Status lamps sit on a circuit board deep inside a small drone, but must be seen from below. One piece per lamp brings the light down to the belly; a drone has two, so 400,000 a year.

Heights from the belly's outer face, all on one vertical axis:

- hole through the belly and its boss: 2.0 mm at the outer face, widening to 2.2, then flared to 2.9 at the boss's top, at 4.6 mm
- guide sleeve above it: from 5.7 to 13.7 mm, bore 2.6 narrowing upward to 2.4 mm
- circuit board's underside: 21.1 mm, with a lamp up to 0.8 mm high hanging from it

The piece is dropped in from below while the drone lies on its back, before the belly goes on. It must then stay captive without glue, sit flush outside, and withstand falls.

It is a stepped rod 20.2 mm long and about 2 mm thick. Acrylic would carry the light as well, but a rod this slender has to survive falls, so I use polycarbonate, injection moulded.

The only free space for a shoulder is between the boss's top at 4.6 mm and the sleeve's end at 5.7. A collar 3.6 mm across and 1.05 thick fills it with a trace of play, and traps the rod once the belly is on.

Below the collar the stem is 1.8 mm at its end, flush with the belly's face. Above it the stem starts at 2.4 mm and tapers to 2.1, following the sleeve. It stops 0.9 mm short of the board, just under the lamp.

Both stems taper away from the collar, so the mould parts there, and the gate sits there too. That leaves both end faces to be formed by polished steel, where the light enters and leaves.

The model, in FreeCAD:

```python
"""Light pipe. Leads the light of a lamp on the video board down to the belly.
z = 0 is the ground under the drone's feet, 3.9 mm below the belly's outer face; z points up."""

from math import radians, tan
import FreeCAD as App
import Part
from FreeCAD import Vector

DRAFT = 0.6
ROUND_DRAFT = 1.3
BELLY_Z = 3.9
LAMP_D = 1.8
PIPE_D, COLLAR_D, COLLAR_Z, COLLAR_TOP_Z = 2.4, 3.6, 8.5, 9.55
VIDEO_Z = 25


def lean(height, draft=DRAFT):
    """What the draft amounts to over a height."""
    return height * tan(radians(draft))


def post(d, z0, z1, draft=ROUND_DRAFT):
    """A round boss that is d across at its free end z0 and grows by the draft toward its root z1."""
    return Part.makeCone(d / 2, d / 2 + lean(z1 - z0, draft), z1 - z0, Vector(0, 0, z0))


shoulder, top = COLLAR_TOP_Z, VIDEO_Z - 0.9
pipe = post(LAMP_D, BELLY_Z, COLLAR_Z)
collar = Part.makeCylinder(COLLAR_D / 2, shoulder - COLLAR_Z, Vector(0, 0, COLLAR_Z))
stem = Part.makeCone(PIPE_D / 2, PIPE_D / 2 - lean(top - shoulder), top - shoulder, Vector(0, 0, shoulder))

result = pipe.multiFuse([collar, stem]).removeSplitter()
Part.show(result)
```
